- Weather cover over a robot's laser scanner and the front of its pan bearing. It must come off forward while the camera head above stays on.
- Datum: the pan axis and the floor.
- Scanner: axis 162 mm ahead; its window tapers from radius 69.5 at z 571 to 61.5 at z 657, and must be clear from z 585 to 646 over 190°.
- Mast brace: front face 40 mm behind the axis, 4.5 mm holes at x ±113.5, z 514 and 572.
- The rear cover meets it on a plane from 21 mm behind at z 490 to 6 mm ahead at z 686, with a 2 mm foam strip in a 1.4 mm gap. Its M4 screws arrive at x ±120, z 549, on the brace's plane.
- Body top at z 499, falling away from 202 mm ahead and, at the sides, beyond x ±128 (100 mm ahead) to ±120 (at the rear cover); a 5 mm foam strip lies on it.
- Status lamp on the body's nose: its dome reaches z 490, 301 mm ahead, and unscrews, which leaves z 477.
- A 66 mm flange turns on the axis; the head's underside is at z 719. The bearing's fixed housing carries a foam ring, 72 to 88 mm across and 8 mm thick, on a step at z 707.2.
- Rain and sun. 150 a year, no mould money.

With no money for a mould, the cover is printed in ASA, upright, with 3 mm walls, then filled and painted.

Round the scanner the wall follows the window as a cone, 5.5 mm away. An 8 mm foam strip closes that gap. The opening is 65 mm high and runs 35 mm behind the scanner's axis, more than the extra 5° of view on each side needs. Two 6 × 36 mm vents face down from the ceiling of the scanner's recess, out of the rain.

The foot stands 3.5 mm above the body and squeezes the 5 mm strip by 30%. It is widened to about 6 mm to cover the strip. Its front edge, at z 480, would strike the status lamp's dome on the way forward, so the dome is unscrewed first; the edge then passes 3 mm above the lamp. In the roof, the front part of a 74 mm hole clears the turning flange by 4 mm. A collar 2 mm high round it keeps running water out, and stays 1 mm below the head. Under the roof, the housing's foam ring is squeezed from 8 to 5.8 mm and seals the hole.

Three lugs on each side reach back to the brace's plane and hold M4 inserts. A tongue reaches 8 mm past the joint, inside the rear cover, and lines up the two walls.

The model, in build123d:

```python
"""Turret front. The floor is at z = 0 and the front is -y; the pan axis stands at x = 0, y = 50."""

import functools
import math
from build123d import *

PAN_Y = 50
INSERT_L = 8


def grid(xs, ys):
    return [(x, y) for x in xs for y in ys]


def pair(x, y):
    return [(x, y), (-x, y)]


def mirrored(half):
    return [*half, *((-p[0], *p[1:]) for p in reversed(half) if p[0])]


def above(z):
    return Plane.XY.offset(z)


def behind(y):
    return Plane((0, y, 0), x_dir=(-1, 0, 0), z_dir=(0, 1, 0))


def flip(p):
    return (-p[0], p[1], p[2])


def across(a, b):
    return (a, b, flip(a if a[0] else b))


def level(z):
    return ((0, 0, z), (1, 0, z), (0, 1, z))


def station(y):
    return ((0, y, 0), (1, y, 0), (0, y, 1))


def facet(corners, inside):
    a, b, c = map(Vector, corners)
    normal = (b - a).cross(c - a).normalized()
    return Plane(a, z_dir=normal if normal.dot(a - Vector(inside)) > 0 else -normal)


def on_facet(corners, inside, x=None, y=None, z=None):
    """The plane of a facet, with its origin at the point that has the two coordinates given."""
    plane, given = facet(corners, inside), (x, y, z)
    normal, origin, free = tuple(plane.z_dir), tuple(plane.origin), given.index(None)
    rest = sum(normal[i] * (given[i] - origin[i]) for i in range(3) if i != free)
    point = [origin[i] - rest / normal[i] if i == free else given[i] for i in range(3)]
    return Plane(point, x_dir=plane.z_dir.cross(Vector(0, 0, -1)), z_dir=plane.z_dir)


def both_sides(plane):
    return [plane, Plane(flip(tuple(plane.origin)), x_dir=-Vector(flip(tuple(plane.x_dir))), z_dir=flip(tuple(plane.z_dir)))]


WALL = 3  # printed shells
TOP_Z = 499
IN_BODY = (0, 0, 400)
BROW_HIGH = (140, -295, 425)
NOSE_TOP = (0, -152, TOP_Z)
UPPER = (221, -50, 457)
HIP = (112, 190, TOP_Z)
REAR_TOP = (191, 300, 460)
NOSE_DECK = across(BROW_HIGH, NOSE_TOP)
ROOF = across(REAR_TOP, HIP)
SHOULDER = (UPPER, REAR_TOP, HIP)
TURRET_Z, IN_TURRET, LIDAR_Y, ROOF_HOLE = 716, (0, 0, 600), -112, 74
T_FRONT, T_CORNER, T_WIDE, T_REAR = (54, -196, 477), (108, -152, 497), (145, 71, 490), (112, 172, 497)
T_BROW, T_TEMPLE, T_SHOULDER, T_NAPE, COLLAR = (42, -196, 682), (88, -153, 680), (120, 44, 686), (92, 120, TURRET_Z), (46, -38, 706)
T_SIDE, T_FLANK, T_BACK, T_SEAM = (T_CORNER, T_WIDE, T_SHOULDER), (T_WIDE, T_SHOULDER, T_REAR), across(T_REAR, T_NAPE), across(T_WIDE, T_SHOULDER)
TOWER = [T_SIDE, T_FLANK, T_BACK, station(T_FRONT[1]), (T_FRONT, T_CORNER, T_BROW), across(T_BROW, COLLAR), (COLLAR, T_SHOULDER, T_TEMPLE), level(TURRET_Z)]
COLLAR_SIDES = [T_FLANK, T_BACK, station(COLLAR[1]), (COLLAR, T_SHOULDER, (45, -38, 737))]
SLOT_Z, SLOT_Y, SLOT_BEVEL = (571, 595, 636, 657), (-103, -76), 5
BEZEL_R, WINDOW_Z, WINDOW_END = (78, 70), (583, 648), -77
VENTS = pair(77, -127)
VENT = (6, 36)
POCKET_SCREWS = pair(120, 549)
TURRET_SCREWS, TURRET_LUG = grid((-113.5, 113.5), (514, 572)), 14  # the front half hangs on the mast's brace
FOOT_GAP, FOOT_SEAL, COLLAR_H = 3.5, 5, 2  # the wall stands on a foam strip, and a collar keeps rain out of the pan joint
STRIP_GAP = 1.4
LEG_W = 80
BRACE_Y = PAN_Y + LEG_W / 2
SEAM = on_facet(T_SEAM, IN_TURRET, x=0, z=TURRET_Z)


def outline(corners):
    """A polygon; a corner with a third number is rounded to that radius."""
    with BuildSketch() as shape:
        Polygon(*[c[:2] for c in corners], align=None)
        for x, y, radius in (c for c in corners if len(c) > 2):
            fillet(shape.vertices().sort_by_distance((x, y, 0))[0], radius)
    return shape.sketch


def prism(plane, shape, depth, mode=Mode.ADD, both=False):
    extrude(plane * (outline(shape) if isinstance(shape, list) else shape), amount=depth, dir=plane.z_dir, both=both, mode=mode)


def on(plane, spots):
    return [plane.location * Pos(*spot) for spot in spots]


def studs(plane, spots, d, height):
    with Locations(*on(plane, spots)):
        Cylinder(d / 2, height, align=(Align.CENTER, Align.CENTER, Align.MIN))


def holes(plane, spots, d, depth, lead=0):
    """Holes into the face that lies on plane; lead is the chamfer at their mouths."""
    with Locations(*on(plane, spots)):
        Cylinder(d / 2, depth, align=(Align.CENTER, Align.CENTER, Align.MAX), mode=Mode.SUBTRACT)
        if lead:
            Cone(d / 2, d / 2 + lead, lead, align=(Align.CENTER, Align.CENTER, Align.MAX), mode=Mode.SUBTRACT)


def insert_holes(plane, spots, m=4):
    holes(plane, spots, m + 1, INSERT_L + 2)


def faceted(facets, inside, wall=0, ends=(), both=True):
    """The solid within the facets and their mirror images. With a wall it is the room inside."""
    with BuildPart() as form:
        with Locations(inside):
            Box(1500, 1500, 1500)
        for corners, inset in [*((f, wall) for f in facets), *((f, 0) for f in ends)]:
            plane = facet(corners, inside)
            for side in both_sides(plane) if both and abs(plane.z_dir.X) > 1e-6 else [plane]:
                split(bisect_by=side.offset(-inset), keep=Keep.BOTTOM)
    return form.part


def horseshoe(section, back):
    """A cone of (radius, z) about the lidar's axis, whose sides run on straight that far back."""
    (_, low), (_, high) = section
    with BuildPart() as form:
        revolve(Plane.XZ * outline([(0, low), *section, (0, high)]), Axis.Z, -180)
        prism(behind(0), mirrored(section), back)
    return form.part


@functools.cache
def turret_form(wall=0):
    low, lower, upper, high = SLOT_Z
    slope = (BEZEL_R[0] - BEZEL_R[1]) / (high - low)
    slot = [level(low), level(high), station(SLOT_Y[1]), across((1, SLOT_Y[0], low), (1, SLOT_Y[1], lower)), across((1, SLOT_Y[0], high), (1, SLOT_Y[1], upper))]
    with BuildPart() as form:
        add(faceted(TOWER, IN_TURRET, wall, [level(450 - wall)]))
        add(faceted([T_SIDE, *COLLAR_SIDES, level(TURRET_Z)], (0, 50, 690), wall, [level(670)]))
        add(faceted(slot, (0, -150, 610), -wall), mode=Mode.SUBTRACT)
        rim = [edge for edge in form.edges() if edge.center().X and all(low - wall - 1 < v.Z < high + wall + 1 for v in edge.vertices())]
        chamfer([*rim, *(edge for edge in form.edges().group_by(Axis.Y)[0].filter_by(Axis.X) if low - wall - 1 < edge.center().Z < high + wall + 1)], SLOT_BEVEL - 0.6 * wall)
        add(Pos(0, LIDAR_Y) * horseshoe([(BEZEL_R[0] - wall + slope * 5, low - 5), (BEZEL_R[1] - wall - slope * 5, high + 5)], SLOT_Y[1] + 5 - LIDAR_Y))
    return form.part


def turret_seat(high=0):
    """The body under the turret, raised by that much."""
    return faceted([level(TOP_Z), NOSE_DECK, SHOULDER, ROOF], IN_BODY, -high)


@functools.cache
def turret_shell():
    with BuildPart() as shell:
        add(turret_form())
        with BuildPart(mode=Mode.SUBTRACT):
            add(turret_form(WALL))
            add(turret_seat(FOOT_GAP + WALL) - faceted(TOWER, IN_TURRET, FOOT_SEAL + 1), mode=Mode.SUBTRACT)  # leaves a foot as wide as the seal
        add(turret_seat(FOOT_GAP), mode=Mode.SUBTRACT)
        studs(above(TURRET_Z), [(0, PAN_Y)], ROOF_HOLE + 7, COLLAR_H)
        holes(above(TURRET_Z + COLLAR_H), [(0, PAN_Y)], ROOF_HOLE, COLLAR_H + WALL)
    return shell.part


radius, edge = (WINDOW_Z[1] - WINDOW_Z[0]) / 2, -STRIP_GAP / 2
with BuildPart() as cover:
    add(turret_shell())
    split(bisect_by=SEAM.offset(edge), keep=Keep.BOTTOM)
    with BuildSketch(Plane.YZ):
        with Locations((WINDOW_END - 75, sum(WINDOW_Z) / 2)):
            SlotOverall(150, 2 * radius)
    extrude(amount=BEZEL_R[0] + 1, both=True, mode=Mode.SUBTRACT)
    with BuildSketch(above(SLOT_Z[3])), Locations(*VENTS):
        SlotOverall(*VENT[::-1], rotation=90)
    extrude(amount=WALL, mode=Mode.SUBTRACT)
    with BuildPart(mode=Mode.PRIVATE) as laps:  # a tongue and three lugs on each side reach into the rear half
        add(faceted([T_SIDE, T_FLANK], IN_TURRET, 1, [level(TOP_Z + 6), level(T_SHOULDER[2] - 16)]))
        split(bisect_by=SEAM.offset(-10), keep=Keep.TOP)
        split(bisect_by=SEAM.offset(8), keep=Keep.BOTTOM)
        add(faceted([T_SIDE, T_FLANK], IN_TURRET, 2 * WALL), mode=Mode.SUBTRACT)
        for x, z in TURRET_SCREWS + POCKET_SCREWS:
            prism(above(z - TURRET_LUG / 2), [(math.copysign(u, x), y) for u, y in ((abs(x) - 6, BRACE_Y), (abs(x) - 6, BRACE_Y - 14), (135, 35), (150, 35), (150, BRACE_Y))], TURRET_LUG)
        add(faceted([T_SIDE, T_FLANK], IN_TURRET, 1), mode=Mode.INTERSECT)
        add(faceted([], IN_TURRET).split(SEAM.offset(edge)) - faceted([T_SIDE, T_FLANK], IN_TURRET, WALL + 0.4), mode=Mode.SUBTRACT)
    add(laps.part)
    insert_holes(behind(BRACE_Y), TURRET_SCREWS + POCKET_SCREWS)

result = cover.part
```
